- Holds the lamp and wiring of one signal-tower tier; 60,000 a year, 24 V, −25 to +50 °C.
- Datum: tier axis and underside of the lens's top plate; depths go down. Bore: 40 mm.
- Top plate, 1.3 mm thick at its 1.9 mm holes: radius 10.3 (90/270°) and 17 (180°).
- BA15d lamp, from below: 15.2 mm cap; 2 mm pins, up to 17.2 across, bear at depth 13.6, at 0/180°, after a 25° turn.
- Six 1.2 mm wires hang at radius 15 (50/90/130/230/270/310°). They cross at depth 7.5 to uprights at 17/70/110/150/250/343°, radius 16.5 (first and last 18.5).
- Five wire tips, depth 1.5, radius 15.5 (50/90/130/230/310°): pushed outward, 4 N.
- Two 0.25 mm leaves, from the 17/343° uprights to radius 3.2 (90/270°): undersides at depth 4.7, 1.9 mm hole 3 mm along, up to 4 N down on the lamp.
- Guide ring, 2 mm thick: top at depth 41.7, 1.9 mm holes at radius 18 (70/110/250°).

Lamp, wires, leaves and ring all need fixed places relative to each other, so one moulding carries them. It touches live parts, hence flame-retardant PC.

- **Plate:** 2 mm thick and 39.7 mm across. The wires lie on it, which sets their height. Bosses 3 mm deep guide the hanging pins, and two lugs are staked over each wire.
- **Lamp tube:** a 15.5 mm bore guides the cap. The pin channels open upward and the entries downward, so the mould needs no slides. The leaves press the pins into seats 0.4 mm deep with 2.4 to 7.4 N, depending on the cap, which keeps the lamp from turning back.
- **Posts behind the wire tips:** 2.2 mm across at the end, 2.4 mm at the root. The push bends them by 4 N x 6.6 mm / 1.3 mm³ = 20 MPa, which PC bears.
- **Fixing:** three posts hang the socket from the top plate, and three struts 31.6 mm long carry the ring. Their 1.8 mm studs are heat-staked, as are those through the leaves, so no screws are needed.

The model, in CadQuery:

```python
"""Lamp socket. Carries the wires, the leaves, the guide ring and the lamp, and hangs under the top plate.

The solid's z = 0 is the underside of its own plate, 10.1 mm below the brief's datum, and z points up.
LENS_H, RING_Z, SOCKET_Z, LEAF_Z and LAMP_Z count up from the lower edge of the tier.
"""

import cadquery as cq
from math import atan2, cos, degrees, radians, sin, tan

DRAFT = 0.6
SLOPE = tan(radians(DRAFT))
WALL = 2
STUD_D = 1.8
STUD_HEAD_D = 3
STUD_HEAD_H = 0.7
PITCH, NECK_H = 57.7, 10
LENS_H = PITCH + NECK_H
SPACING = 40
PIN_AT = [middle + k * SPACING for middle in (90, 270) for k in (-1, 0, 1)]  # two groups, with room for finger and thumb between
FEED = PIN_AT[0]
COMMON = PIN_AT[-1]
LEG_AT = PIN_AT[:4] + [COMMON]
WIRE_D, WIRE_HOLE, BEND_R = 1.2, 1.3, 2.5
CLIP_L, CLIP_T, CLIP_H, CLIP_GAP = 1.4, 1, 2, 0.3  # two lugs that are staked over each wire
PIN_R, PRELOAD = 15, 0.7  # 2 to 4 N at each contact
LEG_R = PIN_R + WIRE_D - PRELOAD
RISER, LAMP_RISER = SPACING / 2, 33  # degrees from a contact to the upright of its wire
POST_D = 2.2
POST_Y = 1.5
RING_Z = 22
STRUT_D, STRUT_R, STRUTS = 2.7, 18, (70, 110, 250)  # the ring hangs from the socket
CAP_PIN_R = 8.6
CAP_SEAT = 7
EYELET_R, EYELET_Y = 2, 3.2
LAMP_TWIST = 25
SOCKET_Z, SOCKET_R, BOSS_D, BOSS_H = 55.6, 19.85, 3.4, 3
HANGER_D, HANGERS = 2.8, ((10.3, 90), (10.3, 270), (17, 180))  # posts that are staked through the top plate: radius, angle
TUBE_BORE_R, TUBE_R, TUBE_L, SEAT_DEPTH = 7.75, 10.3, 10, 0.4
LEAF_T = 0.25
LEAF_BEND = 8
LEAF_BEND_R = 1.5
CLAW_L = 1.2
LEAF_ROOT = 4.5
STUD_X = 3
PAD_D = 2.9
PAD_H = 3.4
LEAF_Z = SOCKET_Z + WALL + PAD_H


def polar(r, angle, z=0):
    return cq.Vector(r * cos(radians(angle)), r * sin(radians(angle)), z)


def spot(point, angle=0):
    """Location at a point, with its x axis turned to angle."""
    return cq.Location(cq.Vector(point), cq.Vector(0, 0, 1), angle)


def around(angles, x=0, y=0):
    return [spot((0, 0, 0), at) * spot((x, y, 0)) for at in angles]


def copies(part, places):
    return cq.Workplane().newObject([part.val().moved(place) for place in places])


def riser(at):
    """Upright of a wire whose leg touches its pin on +x."""
    return polar(LEG_R / cos(radians(at)), at)


def heading(way):
    return degrees(atan2(way.y, way.x))


CLAWS = [polar(LEG_R / cos(radians(LAMP_RISER)), at + side * LAMP_RISER) for side, at in ((-1, FEED), (1, COMMON))]
AIMS = [cq.Vector(0, side * EYELET_Y, 0) - claw for side, claw in zip((1, -1), CLAWS)]
LEAF_PLACES = [spot(claw, heading(aim)) for claw, aim in zip(CLAWS, AIMS)]
LEAF_DROP = (AIMS[0].Length - LEAF_ROOT - LEAF_BEND_R * tan(radians(LEAF_BEND / 2))) * tan(radians(LEAF_BEND))
LAMP_Z = LEAF_Z - LEAF_DROP - EYELET_R / cos(radians(LEAF_BEND)) + EYELET_R
SEAT_Z = LAMP_Z - CAP_SEAT - SOCKET_Z


def turned(*points):
    """Solid of revolution from (r, z) corners."""
    return cq.Workplane("XZ").polyline(points).close().revolve(360, (0, 0, 0), (0, 1, 0))


def sector(r0, r1, start, end, z, height, wider=0, deeper=0):
    """Part of a ring; its far end is wider on each side, and deeper."""
    middle = (start + end) / 2
    part = cq.Workplane()
    for level, grow, r in ((z, 0, r1), (z + height, degrees(wider / r0), r1 + deeper)):
        first, corner = polar(r0, start - grow), polar(r, end + grow)
        part = (
            part.copyWorkplane(cq.Workplane("XY", origin=(0, 0, level)))
            .moveTo(first.x, first.y)
            .threePointArc(polar(r0, middle), polar(r0, end + grow))
            .lineTo(corner.x, corner.y)
            .threePointArc(polar(r, middle), polar(r, start - grow))
            .close()
        )
        if not wider:
            return part.extrude(height)
    return part.loft(ruled=True)


def rib(r0, r1, width, z, height):
    """Drafted rib along +x, thickest at z."""
    narrower = 2 * abs(height) * SLOPE
    return (
        cq.Workplane("XY", origin=((r0 + r1) / 2, 0, z))
        .rect(r1 - r0, width)
        .workplane(offset=height)
        .rect(r1 - r0 - narrower, width - narrower)
        .loft(ruled=True)
    )


def post(d, z, end):
    """Drafted post that stands at z and is d across at its end."""
    return turned((0, z), (d / 2 + abs(end - z) * SLOPE, z), (d / 2, end), (0, end))


def stud(z, grip, staked):
    """Stud through a piece as thick as grip (negative: downward), with its head or with the length that makes it."""
    root_r, tip_r = (STUD_HEAD_D / 2, STUD_HEAD_D / 2) if staked else (STUD_D / 2, STUD_D / 2 - 0.05)
    top = z + grip + grip / abs(grip) * STUD_HEAD_H * (STUD_HEAD_D / (root_r + tip_r)) ** 2
    return turned((0, z), (STUD_D / 2, z), (STUD_D / 2, z + grip), *[(root_r, z + grip)] * staked, (tip_r, top), (0, top))


def wire_path(pin_at, riser_at):
    """Jog of a wire, from its pin to its upright"""
    return polar(PIN_R, pin_at), riser(riser_at)


FEED_PATH = wire_path(0, -LAMP_RISER)
THROUGH_PATH = wire_path(SPACING, RISER)
CROSS_PATH = wire_path(PIN_AT[3] - PIN_AT[2], RISER)  # from one group to the other
COMMON_PATH = wire_path(0, LAMP_RISER)
WIRES = [(FEED_PATH, FEED), *zip((THROUGH_PATH, THROUGH_PATH, CROSS_PATH, THROUGH_PATH, COMMON_PATH), LEG_AT)]
staked = True

post_h, ring_z = LENS_H - WALL - SOCKET_Z, RING_Z + WALL - SOCKET_Z
clip_h = CLIP_H if staked else CLIP_H + (CLIP_H - WIRE_D) * (WIRE_HOLE - CLIP_GAP) / 2 / CLIP_T

socket = turned((TUBE_BORE_R + 0.1, WALL), (TUBE_BORE_R, SEAT_Z), (TUBE_BORE_R + 0.07, -TUBE_L), (TUBE_R - 0.1, -TUBE_L),
                (TUBE_R, 0), (SOCKET_R, 0), (SOCKET_R, WALL))
rim = TUBE_R + 0.1
socket = socket.edges(cq.selectors.BoxSelector((-rim, -rim, -0.1), (rim, rim, 0.1), boundingbox=True)).fillet(0.5)

# channel, seat and entry for each pin of the lamp
reach, grow = (TUBE_BORE_R - 1, CAP_PIN_R + 0.25), TUBE_L * SLOPE
for cutter in (
    sector(*reach, -LAMP_TWIST - 10, 10, SEAT_Z + SEAT_DEPTH, TUBE_L, grow, grow),
    sector(*reach, -8, 8, SEAT_Z, SEAT_DEPTH),
    sector(*reach, -LAMP_TWIST - 10, -LAMP_TWIST + 10, SEAT_Z + SEAT_DEPTH, -TUBE_L, grow, grow),
):
    socket = socket.cut(copies(cutter, around((0, 180))))

# a boss guides each pin, a slot sets the way of its jog, and two lugs hold it down
pins = [spot((0, 0, 0), at) * spot(pin, heading(upright - pin)) for (pin, upright), at in WIRES]
boss = post(BOSS_D, 0, -BOSS_H).faces("<Z").workplane().hole(WIRE_HOLE)
bend = cq.Workplane("XY", origin=(BEND_R, 0, WALL))
up = (True, True, False)
lugs = (
    bend.box(CLIP_L, WIRE_HOLE + 2 * CLIP_T, clip_h, centered=up)
    .cut(bend.box(CLIP_L, WIRE_HOLE, WIRE_D if staked else clip_h, centered=up))
    .cut(bend.box(CLIP_L, CLIP_GAP, clip_h, centered=up))
)
slot = rib(-0.7, BEND_R + 0.3, WIRE_HOLE + 0.1, WALL, -WALL)
socket = socket.union(copies(boss, pins)).union(copies(lugs, pins)).cut(copies(slot, pins))

# posts behind the legs
legs = around(LEG_AT, LEG_R + (WIRE_D + POST_D) / 2 + 0.02, -POST_Y)
socket = socket.union(copies(post(POST_D, WALL, post_h - 0.2), legs))

hanger = post(HANGER_D, WALL, post_h).union(stud(post_h, WALL - STUD_HEAD_H, staked))
socket = socket.union(copies(hanger, [spot(polar(*at)) for at in HANGERS]))

strut = post(STRUT_D, 0, ring_z).union(stud(ring_z, -WALL, staked))
socket = socket.union(copies(strut, around(STRUTS, STRUT_R)))

# pad, stud and heel for each leaf
pad = post(PAD_D, WALL, WALL + PAD_H).union(stud(WALL + PAD_H, LEAF_T, staked))
heel = rib(-CLAW_L, STUD_X, 1.2, WALL, PAD_H)
for place, side in zip(LEAF_PLACES, (1, -1)):
    socket = socket.union(copies(pad, [place * spot((STUD_X, 0, 0))]))
    socket = socket.union(copies(heel, [place * spot((0, side * 1.35, 0))]))

result = socket
```
